Four round posts, 12 mm thick, carry a rack over the robot's battery box. Each needs a foot that fixes it to the box's side, through the skirt of the box's loose lid. The lid must lift off together with the rack once four screws are out.

Datum: the box's outer wall and the axis of an M5 thread in it. The skirt's outer face is 2.5 mm out from the wall and has an 11.5 mm hole round that axis. It reaches from 14 mm below the axis to 16 mm above. The post stands 10.5 mm out from the wall; its lower end is 14 mm below the axis, and it has a 5.5 mm cross hole in line with the thread.

Someone may push the rack sideways with 100 N, 226 mm above the screws, shared by the four feet. Outdoors; 400 a year.

The screw must clamp the foot to the box, not crush the thin skirt in between. So the foot has a round nose, 11 mm across and 2.5 mm long, that passes the skirt's hole and bears on the box wall. The nose also hooks the lid to the rack, so both come off together.

The body is a 22 x 16 x 28 mm block of 6061-T6, milled and anodised. Its height stays within the skirt's. A 12.1 mm bore takes the post with just enough gap for retaining compound, and one 5.5 mm hole runs through body, post and nose. The M5 screw therefore also pins the post.

A quarter of the push, 25 N at 226 mm, makes 5.7 N m. The foot tilts on the rim of its nose, 5.5 mm from the screw, which then pulls with about 1.0 kN. An M5 takes that.

The part in FreeCAD (millimetres):

```python
"""Rack foot. The origin lies on the post's axis, level with the M5 thread; z points up, and the box's wall stands at y = 10.5. BOX_Y, COVER_Y and RACK_Y count from the robot's middle."""

import FreeCAD as App
import Part
from FreeCAD import Vector

BOX_Y = 106
COVER_T = 2
COVER_PLAY = 0.5
COVER_Y = BOX_Y + COVER_PLAY + COVER_T
RACK_Y = COVER_Y + 8
RACK_D = 12
FOOT_H = 28
FOOT_BOSS = 11
CLEAR = {3: 3.4, 4: 4.5, 5: 5.5, 6: 6.6, 8: 9}
Y = Vector(0, 1, 0)

depth = RACK_Y - COVER_Y
p = Part.makeBox(22, 2 * depth, FOOT_H, Vector(-11, -depth, -FOOT_H / 2))
p = p.makeFillet(2, [e for e in p.Edges if e.BoundBox.ZLength > FOOT_H / 2])
p = p.cut(Part.makeCylinder(RACK_D / 2 + 0.05, FOOT_H + 2, Vector(0, 0, -FOOT_H / 2 - 1)))
boss = Part.makeCylinder(FOOT_BOSS / 2, COVER_Y - BOX_Y, Vector(0, depth, 0), Y)  # passes the lid and bears on the box
p = p.fuse(boss).removeSplitter()
p = p.cut(Part.makeCylinder(CLEAR[5] / 2, 22, Vector(0, -10, 0), Y))

result = p
Part.show(result)
```
